- The back half of a robot's head. It joins the head to the neck and holds two buttons.
- Datum: the head's centre; x left, y back, z up, in mm.
- Form: an ellipsoid about x, half-length 121, radius 73, cut flat at x ±114. The front half meets it at y = 0, with screws at (±55, 38) and (±70, −36).
- Neck: 44 × 42 with 20 mm corners. It enters from behind, rising forward at 29.5°, and ends at y 42, z −12. It takes two 3.5 mm screws, 12 each side of its axis. Between them the cable's plug, an eight-pole JST PH, needs a slot of 22 × 9.
- Stop button: 16 mm, at y 76, z 54, facing up and 8° back, 30 deep, with a nut 19 across flats.
- Power button: 16 mm, at x −44, 25° above level.
- Ears: necks of 16 × 24 through both flat ends. A cap's tabs, 12 × 3, share the upper screws.
- Load: 25 N at the top, so 2.3 N m at the neck's end.
- 100 a year.

Sockets and seats point several ways, which a mould could only release with slides. At 100 a year I sinter it in PA12, outside down for the smoother skin, and paint it.

The wall is 2.2 mm. The neck sits in a socket 23 mm long above and 29 mm below, with 0.2 mm of room all round. The two screws clamp the socket's floor to the neck's end and so take the 2.3 N m first, at some 50 N each on an arm of 22 mm. If they slacken, the neck tips about 1° and the socket takes over, with a couple of up to 100 N. The socket's 3 mm floor has a slot for the plug.

The stop button stands outside the ellipsoid, so a pod 29 mm across hangs below it and opens into the head for the leads. A hexagonal pocket under its 4 mm panel keeps the nut from turning.

At the seam a lip 1.5 mm thick reaches 2.5 mm forward and locates the front half. The four screws go in from behind, into wells that end 6 mm from the seam.

The part in build123d (millimetres):

```python
"""Rear shell."""

import functools
import math
from build123d import *

SIDES = (1, -1)  # left, right
UP = (Align.CENTER, Align.CENTER, Align.MIN)
CLEAR = {2.2: 2.4, 2.9: 3.2, 3: 3.4, 3.5: 3.8, 4: 4.5, 5: 5.5, 6: 6.6, 8: 8.5}  # clearance holes
LEAD_IN = 0.5
FOOT_AT = (25, 108)
WISH_L = 463
WISH_SLOPE = 47.5
SPINE_R, MAST_SLOPE, MAST_ARC, NECK_ARC = 350, 77.5, 45, 42
RUN = 0.3
PLUG_SLOT = (22, 9)
NECK_ROWS = [(2, 50, 30, 11), (8.5, 49, 35, 14), (15, 47, 39, 17), (21.5, 45, 41, 19), (28, 44, 42, 20)]  # angle, depth, width, edge
NECK_SPIGOT = 42
NECK_END_SCREW = 12
HEAD_A, HEAD_R, HEAD_X, HEAD_WALL = 121, 73, 114, 2.2
CAP_TAB = (12, 3)
EAR_NECK = (16, 24)
HEAD_SCREWS = [(s * x, z) for x, z in ((55, 38), (70, -36)) for s in SIDES]
HEAD_SCREW_SEAT = 6
POWER_X = -44
BUTTON_RISE = 25
BUTTON_D = 16
BUTTON_SEAT = (23, 1)
BUTTON_PANEL = 4
BUTTON_NUT = (19, 3)
STOP_AT = (76, 54)
STOP_LEAN = 8
POD_D = 29
POD_L = 38
POD_WALL = 3


def polar(r, angle, at=(0, 0)):
    return (at[0] + r * math.cos(math.radians(angle)), at[1] + r * math.sin(math.radians(angle)))


def aim(origin, z_dir, x_dir=None):
    return Plane(origin=origin, x_dir=x_dir, z_dir=z_dir).location


def link_frame(at, slope):
    """X runs along the link, Y toward its front, Z along its hinge."""
    return aim((0, *at), (1, 0, 0), (0, *polar(1, slope)))


def spine(angle, off=0):
    """A place on the arc of mast and neck, off toward its front."""
    return Location((*polar(SPINE_R - off, angle - 90, (0, SPINE_R)), 0), angle)


def button_frame(x):
    """In the head's frame: on its back, Z outward."""
    y, z = polar(HEAD_R * math.sqrt(1 - (x / HEAD_A) ** 2), BUTTON_RISE)
    return aim((x, y, z), (x / HEAD_A ** 2, y / HEAD_R ** 2, z / HEAD_R ** 2), (0, -z, y)) * Pos(0, 0, -BUTTON_SEAT[1])


MID_AT = polar(WISH_L, WISH_SLOPE, FOOT_AT)
MAST = link_frame(MID_AT, MAST_SLOPE)
NECK = MAST * spine(MAST_ARC)
HEAD = Location((NECK * spine(NECK_ARC)).position)
NECK_END = spine(NECK_ROWS[-1][0]) * Pos(NECK_SPIGOT, 0, 0) * Plane.YZ.location
POD = Location((0, *STOP_AT), (-STOP_LEAN, 0, 0))  # the stop button's seat in the head's frame


def turned(points):
    """A solid of revolution from (radius, height) corners."""
    with BuildPart() as part:
        with BuildSketch(Plane.XZ):
            Polygon(*points, align=None)
        revolve(axis=Axis.Z)
    return part.part


def bore(d, z0, z1):
    """A hole with a lead-in at both ends, to be subtracted."""
    r = d / 2
    return turned([(0, z0), (r + LEAD_IN, z0), (r, z0 + LEAD_IN), (r, z1 - LEAD_IN), (r + LEAD_IN, z1), (0, z1)])


def outer_rim(part, end):
    """The largest circle at the low (0) or high (-1) end."""
    return part.edges().filter_by(GeomType.CIRCLE).group_by(Axis.Z)[end].sort_by(SortBy.RADIUS)[-1]


def neck_section(grow):
    with BuildSketch() as sketch:
        RectangleRounded(*(size + 2 * grow for size in NECK_ROWS[-1][1:3]), NECK_ROWS[-1][3] + grow)
    return sketch.sketch


@functools.cache
def head_form(inset, side):
    """The front (-1) or rear (1) half of the head."""
    with BuildPart() as part:
        with BuildSketch(Plane.XZ):
            Ellipse(HEAD_A - inset, HEAD_R - inset)
            Rectangle(2 * (HEAD_X - inset), HEAD_R + 10, align=(Align.CENTER, Align.MAX if side > 0 else Align.MIN), mode=Mode.INTERSECT)
        revolve(axis=Axis.X, revolution_arc=180)
    return part.part


def ear_notches():
    with BuildPart() as part:
        with Locations(*[(s * (HEAD_X - 4), 0, 0) for s in SIDES]):
            Box(10, EAR_NECK[0] + 0.3, EAR_NECK[1] + 0.3)
    return part.part


def pod_form(r, top):
    """The stop button's pod, or the room in it: a capsule that hangs from the button's seat."""
    with BuildPart() as part:
        with BuildSketch(Plane.XZ):
            with BuildLine():
                Polyline((0, -POD_L - r), (0, top), (r, top), (r, -POD_L))
                RadiusArc((r, -POD_L), (0, -POD_L - r), r)
            make_face()
        revolve(axis=Axis.Z)
    return part.part


end, lip, button = HEAD.inverse() * NECK * NECK_END, HEAD_WALL + 0.4, button_frame(POWER_X)
with BuildPart() as pod:
    add(pod_form(POD_D / 2, 0))
    fillet(outer_rim(pod, -1), 2)
with BuildPart() as inside:
    extrude(end * Pos(0, 0, 3) * neck_section(3), amount=-NECK_SPIGOT - 3)
    with Locations(*[aim((x, 0, z), (0, 1, 0)) for x, z in HEAD_SCREWS]):
        Cylinder(5, HEAD_R, align=UP)
    with BuildSketch(Plane.XZ):
        Ellipse(HEAD_A, HEAD_R)
        Ellipse(HEAD_A - lip - 1.5, HEAD_R - lip - 1.5, mode=Mode.SUBTRACT)
        Rectangle(2 * HEAD_X - 24, 2 * HEAD_R, mode=Mode.INTERSECT)
    extrude(amount=-3)
    with Locations(button):
        Cylinder(BUTTON_SEAT[0] / 2 + 1.5, 2 * BUTTON_PANEL)
    add(head_form(HEAD_WALL / 2, 1), mode=Mode.INTERSECT)
with BuildPart() as part:
    add([head_form(0, 1), POD * pod.part])
    add(head_form(HEAD_WALL, 1), mode=Mode.SUBTRACT)
    add(POD * pod_form(POD_D / 2 - POD_WALL, -BUTTON_PANEL - BUTTON_NUT[1]), mode=Mode.SUBTRACT)
    with BuildSketch(POD * Pos(0, 0, -BUTTON_PANEL)):  # holds the button's nut against turning
        RegularPolygon((BUTTON_NUT[0] + RUN) / 2, 6, major_radius=False, rotation=30)
    extrude(amount=-BUTTON_NUT[1], mode=Mode.SUBTRACT)
    add(inside.part)
    with BuildSketch(Plane.XZ):  # the lip that locates the face
        Ellipse(HEAD_A - lip, HEAD_R - lip)
        Ellipse(HEAD_A - lip - 1.5, HEAD_R - lip - 1.5, mode=Mode.SUBTRACT)
        Rectangle(2 * HEAD_X - 24, 2 * HEAD_R, mode=Mode.INTERSECT)
    extrude(amount=2.5)
    extrude(end * neck_section(0.2), amount=-NECK_SPIGOT - 10, mode=Mode.SUBTRACT)
    with BuildSketch(end):
        SlotOverall(*PLUG_SLOT)
        with Locations(*[(0, s * NECK_END_SCREW) for s in SIDES]):
            Circle(CLEAR[3.5] / 2)
    extrude(amount=3, mode=Mode.SUBTRACT)
    with Locations(button):
        Cylinder(BUTTON_SEAT[0] / 2, 5, align=UP, mode=Mode.SUBTRACT)
    add([at * bore(BUTTON_D + RUN, -BUTTON_PANEL, 0) for at in (POD, button)], mode=Mode.SUBTRACT)
    with Locations(*[aim((x, HEAD_R, z), (0, 1, 0)) for x, z in HEAD_SCREWS]):
        CounterBoreHole(CLEAR[2.9] / 2, 3.2, HEAD_R - HEAD_SCREW_SEAT)
    with Locations(*[(x, CAP_TAB[1], z - CAP_TAB[0] / 2 - 0.2) for x, z in HEAD_SCREWS[:2]]):  # for the cap's tabs
        Box(CAP_TAB[0] + 0.4, 8, HEAD_R, align=(Align.CENTER, Align.MAX, Align.MIN), mode=Mode.SUBTRACT)
    add(ear_notches(), mode=Mode.SUBTRACT)

result = part.part
```
